We need a guide for the pull rod of the arm's spring balancer. Zero is the front face of the balancer's body; inward is negative.

The body has a 130 mm bore, 52 mm deep, that opens into the spring space, and six M10 threads on a 160 mm circle. The rod is 60.25 mm, hard-chromed, with a 2 mm chamfer, and slides 167 mm. It runs in a bought bush, 66.675 mm outside and 76 mm long, and behind a lip seal 76.2 mm outside and 8 mm wide that keeps dust out. In work the rod's eye comes as near as 44 mm in front; while it is not pinned to the arm, the springs draw it in to 29 mm. Inside, the nearest spring leaves 188 mm clear.

Mind the assembly. The rod arrives from the rear with the springs, and nobody can see or steer it. With the springs still slack, its tip is at −201 mm; from there a press drives it on. Side load is slight. 1,500 sets a year.

Assembly shapes this part more than load does. If the guide stopped at the bush, the press would have to push the rod about 130 mm against the springs before anything caught it. So a tail reaches back to −177 mm, and the rod enters it after 24 mm of travel. The tail's mouth is 72 mm wide and narrows to 63 mm, which forgives almost 6 mm of misalignment and leads the chamfered rod into the bush.

The bush sits from −69 mm to 7 mm, against a shoulder at its inner end. The seal lies in front of it in its own 76.2 mm seat, where a worn one can be changed from outside once the eye is off.

A spigot of 129.92 mm, 47 mm long, centres the sleeve, and a 184 mm flange, 16 mm thick, takes the six screws. It ends 28 mm short of the eye in work, and 13 mm short while the eye is unpinned. Ductile iron, sand cast over a core, saves boring out a long bar; the seats, spigot and flange are then turned.

CAD program (build123d, mm):

```python
"""Guide sleeve."""

import math
from collections import namedtuple
from build123d import *

O, X, Y, Z = Vector(0, 0, 0), Vector(1, 0, 0), Vector(0, 1, 0), Vector(0, 0, 1)
Flat = namedtuple("Flat", "floor way size depth corner", defaults=[10])  # rectangular face or pocket
Journal = namedtuple("Journal", "floor way d depth shoulder lead", defaults=[0])  # outside diameter, down to a shoulder
Holes = namedtuple("Holes", "mouths way d depth kind sink fine", defaults=["tapped", None, None])  # tapped, tapped through, plain or reamed; the pitch of a fine thread


def across(at, way):
    """The plane through at that is square to way."""
    return Plane(at, x_dir=Y if abs(way.X) > 0.999 else X - way * way.X, z_dir=way)


def polar(radius, angle):
    return Vector(radius * math.cos(math.radians(angle)), radius * math.sin(math.radians(angle)))


def ring(at, way, radius, count, start=0):
    """Points evenly spaced on a bolt circle."""
    return tuple(across(at, way).from_local_coords(polar(radius, start + 360 * k / count)) for k in range(count))


THREAD_PITCH = {3: 0.5, 4: 0.7, 5: 0.8, 6: 1, 8: 1.25, 10: 1.5, 12: 1.75, 16: 2, 20: 2.5, 24: 3, 27: 2}
CLEARANCE = {3: 3.4, 4: 4.5, 5: 5.5, 6: 6.6, 8: 9, 10: 11, 12: 13.5, 16: 17.5, 20: 22}
ROD_BUSH = (60.35, 66.675, 76)
SLEEVE = ((36, -177), (43, -177), (46, -70, 10), (62, -52), (64.96, -47), (64.96, 0), (92, 0), (92, 15), (91, 16), (39.1, 16), (38.1, 15), (38.1, 7), (ROD_BUSH[1] / 2 + 1, 7), (ROD_BUSH[1] / 2, 6), (ROD_BUSH[1] / 2, -69), (31.5, -69), (31.5, -160))  # its tail is a funnel for the rod
SLEEVE_BOLTS = Holes(ring(Z * 16, Z, 80, 6), Z, CLEARANCE[10], 16, "plain")


def band(circles, grow=0):
    """A face inside a belt laid anticlockwise round circles (x, y, radius); a negative radius is a hollow."""
    discs = [(Vector(x, y), r + grow) for x, y, r in circles]
    straights = []
    for (a, ra), (b, rb) in zip(discs, discs[1:] + discs[:1]):
        along, lean = (b - a).normalized(), (ra - rb) / (b - a).length
        out = along * lean + Vector(along.Y, -along.X) * math.sqrt(1 - lean**2)
        straights.append((a + out * ra, b + out * rb))
    edges = []
    for (a, b), (c, _) in zip(straights, straights[1:] + straights[:1]):
        edges.append(Edge.make_line(a, b))
        if (c - b).length > 1e-4:
            edges.append(Edge.make_tangent_arc(b, b - a, c))
    return Face(Wire(edges))


def outline(points, grow=0):
    """A face from corners (x, y) or (x, y, radius)."""
    corners = [Vector(*p[:2]) for p in points]
    if sum(a.cross(b).Z for a, b in zip(corners, corners[1:] + corners[:1])) < 0:
        return outline(points[::-1], grow)
    circles = []
    for k, point in enumerate(points):
        back, on = (corners[k - 1] - corners[k]).normalized(), (corners[(k + 1) % len(points)] - corners[k]).normalized()
        radius, centre = point[2] if len(point) > 2 else 0, corners[k]
        if radius:
            centre += (back + on).normalized() * (radius / math.sin(math.radians(back.get_angle(on)) / 2))
        circles.append((centre.X, centre.Y, math.copysign(radius, on.cross(back).Z)))
    return band(circles, grow)


def panel(centre, size, radius):
    (x, y), (w, h) = tuple(centre)[:2], size
    return outline([(x + w / 2 * s, y + h / 2 * t, radius) for s, t in ((-1, -1), (1, -1), (1, 1), (-1, 1))])


def spin(profile, at=O, way=Z, mode=Mode.ADD, seam=0):
    """Revolves corners (radius, height) about the axis through at."""
    plane = across(at, way)
    out = plane.from_local_coords(polar(1, seam)) - plane.origin
    return revolve(Plane(at, x_dir=out, z_dir=out.cross(way)) * outline(profile), Axis(at, way), mode=mode)


def thread_pitch(holes):
    return holes.fine or THREAD_PITCH.get(holes.d)


def drill_depth(holes):
    """How deep the drill's full diameter goes."""
    return holes.depth + (3 * thread_pitch(holes) if holes.kind == "tapped" else 0)


def drill_size(holes):
    if holes.kind.startswith("tapped"):
        return {8: 6.8, 12: 10.2}.get(holes.d, holes.d - thread_pitch(holes))
    return holes.d - 0.2 * (holes.kind == "reamed")


def cut_profile(cut):
    """The half section of what a seat, a journal or a hole takes away."""
    r = cut.d / 2
    if isinstance(cut, Holes):
        core, deep = drill_size(cut) / 2, drill_depth(cut)
        tip = [(0, -deep - 0.6 * core), (core, -deep), (core, -cut.depth)] if deep > cut.depth else [(0, -deep - 0.6 * core * (cut.kind == "reamed"))]
        mouth = [(r, -cut.sink[1]), (cut.sink[0] / 2, -cut.sink[1]), (cut.sink[0] / 2, 1)] if cut.sink else [(r, 1)]
        return [*tip, (r, -cut.depth), *mouth, (0, 1)]
    far, lead = (cut.shoulder / 2, -cut.lead) if isinstance(cut, Journal) else (0, cut.lead)
    wall = [(r, cut.depth - cut.lead), (r + 1.5 * lead, cut.depth + cut.lead / 2)] if lead else [(r, cut.depth + 0.5)]
    return [(far, 0), (r, 0), *wall, (far, wall[-1][1])]


def machine(*cuts):
    """Takes seats, flats, journals and holes out of the piece that is being built."""
    swarf = []
    for cut in cuts:
        if isinstance(cut, Flat):
            swarf.append(extrude(across(cut.floor, cut.way) * panel(O, cut.size, cut.corner), cut.depth + 0.5, dir=cut.way, mode=Mode.PRIVATE))
        elif isinstance(cut, Holes):
            hole = spin(cut_profile(cut), mode=Mode.PRIVATE)
            swarf += [across(mouth, cut.way) * hole for mouth in cut.mouths]
        else:
            swarf.append(spin(cut_profile(cut), cut.floor, cut.way, Mode.PRIVATE, seam=37))
    add(swarf, mode=Mode.SUBTRACT, clean=False)


with BuildPart() as sleeve:
    spin(SLEEVE)
    machine(SLEEVE_BOLTS)

result = sleeve.part
```
